Roof the top of a pallet shuttle, with a sunken place for its battery lid. Origin at the middle between the vehicle's four wheels, y rearward, heights above its underside.

It rests on end flanges (height 180, y -473 to -389 and 394 to 430) and on side ledges (height 190, x ±326 to ±354). Foam lies between, and M5 nut heads standing 1 mm proud set the gap. Nuts: x 0, ±250, ±331 at y -453 and 415; (150, -397); x ±341 at y 0, ±371.

Leave open the battery bay, 444 x 416 about the origin with walls 170 high, and two hinge spaces 44 wide at x ±170, y 261 to 305. The lid is 472 wide, from y -302 to 260. Two sensors look up at x 150, y -447 and -423, each 76 wide.

Pallets pass at 217, ride at 208 once lifted, and never touch it. Steel hull, dust, drips, temperature swings of 30 K. 300 a year.

At 704 x 889 and 300 a year an injection mould would cost too much per cover. I form 3 mm black ABS over a one-sided tool and rout the outline and openings.

The supports set the heights of the underside: 181 over the flanges, 191 in two raised ridges over the ledges, and 171 round the bay. Between these lies a recess at 175, and in it the well for the lid, 480 wide, which leaves 4 on each side. Sloping sides and rounded edges let the sheet draw evenly and come off the tool.

In the well only the bay and the two hinge windows are cut out, so the rest of it still roofs the electrics. The front edge steps back round the two sensors.

ABS grows more than steel: over the 868 between the end rows of screws, by about 1.8 in 30 K, or 0.9 an end. Holes of 7 mm would give each M5 screw 1 mm of room. That is too little at the corners: the 662 between the screws there adds 0.7 sideways, so they need 1.1. So the screw holes are 8 mm, which gives 1.5; the nut heads, 10 across, still carry it. Moved by 1.1, such a hole's edge lies 5.1 from the screw, just past the rim of a 10 mm washer, so I ask for 12 mm washers on top, to keep drips out.

The model, in CadQuery:

```python
"""Cover."""

import cadquery as cq

FRONT, REAR = -473, 430
TOP = 180
BAY_X = 222
BAY_Y = 208
BAY_TOP = 170
SHOULDER_END = 394
LEDGE_TOP = 190
TOP_EYE_X = 150
COVER_T, COVER_HOLE = 3, 8  # each hole lies under a 12 mm washer
COVER_GAP = 1
COVER_X, COVER_Y = 352, (FRONT + 7, REAR - 7)
RIM_Z, RIDGE_Z, RECESS_Z, WELL_Z = TOP + COVER_GAP, LEDGE_TOP + COVER_GAP, 175, BAY_TOP + COVER_GAP  # undersides
RIDGE_X, RIDGE_RAMP, CORNER_X = 293, 9, 322  # each ridge steps down round the screws in the cover's corners
RECESS_X, RECESS_SLOPE = 284, (10, 21)
NOTCH = [(6, COVER_Y[0]), (100, -406), (196, -406), (216, COVER_Y[0])]
FRONT_SCREWS = [(x, FRONT + 20) for x in (-331, -250, 0, 250, 331)] + [(TOP_EYE_X, -397)]
REAR_SCREWS = [(x, REAR - 15) for x in (-331, -250, 0, 250, 331)]
LEDGE_SCREWS = [(341, y) for y in (-371, 0, 371)]
WELL, WELL_SLOPE = [(122, -255, 14), (146, -306, 8), (240, -306, 16), (240, 307, 16), (146, 307, 8), (122, 256, 14)], 6  # right half; the lid lies in it
HINGE_WINDOW = (44, 261, 305)  # width, from and to; but for these the well is open only over the battery bay, and roofs the electrics
HINGE_X = 170


def outline(points):
    """A face through (x, y) or (x, y, corner radius) points."""
    face = cq.Face.makeFromWires(cq.Wire.makePolygon([cq.Vector(p[0], p[1], 0) for p in points], close=True))
    for p in points:
        if len(p) > 2 and p[2]:
            corner = cq.Vector(p[0], p[1], 0)
            nearest = min(face.Vertices(), key=lambda v: (v.Center() - corner).Length)
            face = face.fillet2D(p[2], [nearest])
    return face


def both_sides(half):
    """The right half of an outline, completed by its mirror image."""
    return half + [(-p[0], *p[1:]) for p in reversed(half) if p[0]]


def recess_outline(t, inward):
    """The edge of the cover's recess; inward runs from 0 at its rim to 1 at its floor."""
    dx, dy = RECESS_SLOPE[0] * inward + 0.3 * t, RECESS_SLOPE[1] * inward + 0.15 * t
    half = [(0, -394 + 1.1 * dy, 45 - dy), (92 - 0.2 * dy, -350 + dy, 35 + dy), (RECESS_X - dx, -350 + dy, 22 - dx), (RECESS_X - dx, 352 - dy, 30 - dx),
            (108 + 0.35 * dy, 352 - dy, 55 - dy), (58 + 0.35 * dy, 305 - dy, 35 + dy)]
    return outline(both_sides(half))


def well_outline(t, inward):
    """The edge of the lid's well, likewise."""
    well = outline(both_sides(WELL))
    amount = WELL_SLOPE * (1 - inward) + 0.4 * (COVER_T - t)
    if amount:
        well = cq.Face.makeFromWires(well.outerWire().offset2D(amount, "arc")[0])
    return well


def ridge_outline(t, upward):
    """The edge of the right ridge; upward runs from 0 at its foot to 1 at its top."""
    wide, long = 0.6 * t - 7 * upward, 0.55 * t - RIDGE_RAMP * upward
    inner, corner, step = RIDGE_X + 1 - wide, CORNER_X + wide, SHOULDER_END + RIDGE_RAMP + long
    front, rear, r = COVER_Y[0] + 2 - long, COVER_Y[1] - 2 + long, 11 + wide
    return outline([(COVER_X + 20, -step), (COVER_X + 20, step), (corner, step, 4 - wide), (corner, rear, r), (inner, rear, r), (inner, front, r), (corner, front, r), (corner, -step, 4 - wide)])


def ruled_loft(*sections):
    """A straight-sided solid through (face, height) sections."""
    wires = [face.outerWire().moved(cq.Location(cq.Vector(0, 0, z))) for face, z in sections]
    return cq.Workplane(obj=cq.Solid.makeLoft(wires, True))


def cover_relief(t):
    """All that lies under the cover's underside (t = 0), or under its upper face (t = its thickness)."""
    base, edge, rim = WELL_Z - 10, COVER_X + 20, RIM_Z + t
    # the ridges that lie on the shoulders' ledges
    ridge = (
        ruled_loft((ridge_outline(t, 0), rim), (ridge_outline(t, 1), RIDGE_Z + t))
        .faces(">Z")
        .edges()
        .filter(lambda e: e.Center().x < edge - 1)
        .fillet(3 + t)
    )
    relief = (
        cq.Workplane("XY", origin=(0, sum(COVER_Y) / 2, base))
        .box(2 * edge + 10, COVER_Y[1] - COVER_Y[0] + 40, rim - base, centered=(True, True, False))
        .union(ridge)
        .union(ridge.mirror("YZ"))
    )
    for hollow, high, low, blend in ((recess_outline, rim, RECESS_Z + t, 5), (well_outline, RECESS_Z + t, WELL_Z + t, 3)):
        mouth = hollow(t, 0)
        relief = relief.cut(ruled_loft((mouth, high), (hollow(t, 1), low)))

        def on_level(e, z):
            """Whether an edge lies at height z, within the hollow's mouth."""
            middle = e.positionAt(0.5)
            return abs(middle.z - z) < 0.01 and mouth.distance(cq.Vertex.makeVertex(middle.x, middle.y, 0)) < 0.01

        for z, radius in ((high, blend + t), (low, blend + COVER_T - t)):
            relief = relief.edges().filter(lambda e: on_level(e, z)).fillet(radius)
    return relief


COVER_SCREWS = FRONT_SCREWS + REAR_SCREWS + [(side * x, y) for side in (1, -1) for x, y in LEDGE_SCREWS]


def cover_outline():
    (front, rear), x = COVER_Y, COVER_X
    return outline([(-x, front, 8), *[(*p, 8) for p in NOTCH], (x, front, 8), (x, rear, 8), (-x, rear, 8)])


def cover_openings(height):
    """Over the battery bay, and for each hinge's pad and nuts."""
    width, front, rear = HINGE_WINDOW
    plane = cq.Workplane("XY", origin=(0, 0, WELL_Z))
    bay = plane.rect(2 * BAY_X, 2 * BAY_Y).extrude(height).edges("|Z").fillet(6)
    windows = (
        plane.pushPoints([(side * HINGE_X, (front + rear) / 2) for side in (1, -1)])
        .rect(width, rear - front)
        .extrude(height)
        .edges("|Z")
        .fillet(4)
    )
    return bay.union(windows)


blank = cq.Workplane(
    obj=cq.Solid.extrudeLinear(cover_outline().moved(cq.Location(cq.Vector(0, 0, WELL_Z))), cq.Vector(0, 0, 30))
)
holes = (
    cq.Workplane("XY", origin=(0, 0, WELL_Z))
    .pushPoints(COVER_SCREWS)
    .circle(COVER_HOLE / 2)  # room for the plastic to move
    .extrude(30)
)
blank = blank.cut(cover_openings(30)).cut(holes)

cover = cover_relief(COVER_T).cut(cover_relief(0)).intersect(blank)

result = cover
```
